Here is the most heavily loaded pinion of a small servo: the one that turns the output gear. It runs on a fixed 2 mm pin. Heights start at its lower end.

The output gear is brass: 42 teeth, module 0.4, 20 degrees, profile shift -0.25, teeth thinned by 0.04 mm, axis 11.0 mm away, teeth from 0.15 to 4.85 mm. The reduction is 42 to 13. A brass wheel is fixed on top, with its underside at 5.25 mm and a 4.00 mm bore, 1.7 mm long.

The lower end rests on another pinion that turns faster on the same pin; its tooth roots are 3.1 mm across. A knock on the servo's horn brings 0.37 N m here. The moulded shaft centres can come almost 0.1 mm too close, and the pair must still turn. Annual quantity 300,000.

The knock gives 0.371 N m / 2.6 mm = 143 N on one tooth. Over 4.7 mm of face the root sees 143 / (4.7 × 0.4 × 0.22) = 346 MPa, with 0.22 as the form factor. Brass would yield, so the pinion is 16MnCr5, hobbed and case-hardened.

Thirteen teeth would be slightly undercut. A shift of +0.25 just avoids that and matches the output gear. The teeth are thinned by 0.04 mm, so that close centres do not jam them; this costs some play.

They run from 0.15 to 5.25 mm, right up to the wheel, and so keep that wheel 0.4 mm above the output gear.

The spigot is 4.04 mm across for a press in the wheel, and lies inside the 4.4 mm tooth root, so the hob runs clear. At the other end a plain nose, 3 mm across and 0.15 high, rests within the lower pinion's roots. The two sets of teeth never rub.

The part in build123d (millimetres):

```python
"""Pinion C, drawn upside down: z = 0 is the spigot's end, which is the upper end in the servo, and the nose ends at z = 6.95."""

from math import acos, cos, pi, radians, sin, tan
from build123d import *

SEAM = 0.1
STAGE_OUT = (0.4, 13, 42, 0.25)
PRESSURE_ANGLE = 20
THINNING = 0.012
OUT_THINNING = 0.04


def pinion_of(stage):
    return stage[0], stage[1], stage[3]


def tip_radius(module, teeth, shift):
    return module * (teeth / 2 + shift + 1)


MIDDLE_PIN_D = 2
RUNNING = 0.02
C_FACE = 2.6
C_TEETH = 5.1
C_NOSE_D, C_NOSE = 3, 0.15  # the plain land on which this pinion stands on the lower one, clear of both pinions' teeth
C_RECESS = 0.9
A_SPIGOT_D, B_SPIGOT_D, C_SPIGOT_D, BREAK = 3, 2.8, 4, 0.15
PRESS = {A_SPIGOT_D: 0.02, B_SPIGOT_D: 0.02, C_SPIGOT_D: 0.04}  # ground spigots in reamed brass
UP = (Align.CENTER, Align.CENTER, Align.MIN)


def level(z):
    return Plane.XY.offset(z)


def polar(radius, angle):
    return radius * cos(angle), radius * sin(angle)


def circles(builder, z, diameter):
    """The round edges of that diameter at height z."""
    return builder.edges().filter_by(GeomType.CIRCLE).filter_by(lambda e: abs(e.arc_center.Z - z) < 1e-3 and abs(2 * e.radius - diameter) < 0.08)


def gear_outline(z, module, teeth, shift, thinning=THINNING):
    """Involute teeth at height z, the first one on +x."""
    pitch, pressure = module * teeth / 2, radians(PRESSURE_ANGLE)
    base, root, tip = pitch * cos(pressure), pitch + module * (shift - 1.25), tip_radius(module, teeth, shift)
    foot, thick = max(root, base), module * (pi / 2 + 2 * shift * tan(pressure)) - thinning
    flank = [(r, thick / (2 * pitch) + tan(pressure) - pressure - tan(acos(base / r)) + acos(base / r)) for r in (foot, (foot + tip) / 2, tip)]
    step, heel, land = 2 * pi / teeth, flank[0][1], flank[2][1]
    with BuildLine() as tooth:
        for side in (-1, 1):
            ThreePointArc(*[polar(r, side * half) for r, half in flank])
            if foot > root:
                Line(polar(root, side * heel), polar(foot, side * heel))
        ThreePointArc(polar(tip, -land), polar(tip, 0), polar(tip, land))
        ThreePointArc(polar(root, heel), polar(root, step / 2), polar(root, step - heel))
    with BuildSketch(level(z)) as plan:
        make_face([place * edge for place in PolarLocations(0, teeth).local_locations for edge in tooth.edges()])
    return plan.sketch


stage = STAGE_OUT
face = C_TEETH
spigot_d = C_SPIGOT_D
spigot = C_FACE - C_RECESS
pin_d = MIDDLE_PIN_D
nose = C_NOSE
thinning = OUT_THINNING

with BuildPart() as gear:
    Cylinder((spigot_d + PRESS[spigot_d]) / 2, spigot, align=UP)
    chamfer(gear.edges().group_by(Axis.Z)[0], BREAK)
    extrude(gear_outline(spigot, *pinion_of(stage), thinning), face)
    if nose:
        with Locations((0, 0, spigot + face)):
            Cylinder(C_NOSE_D / 2, nose, align=UP)
    Hole((pin_d + RUNNING) / 2)
    chamfer(circles(gear, 0, pin_d), SEAM)

result = gear.part
```
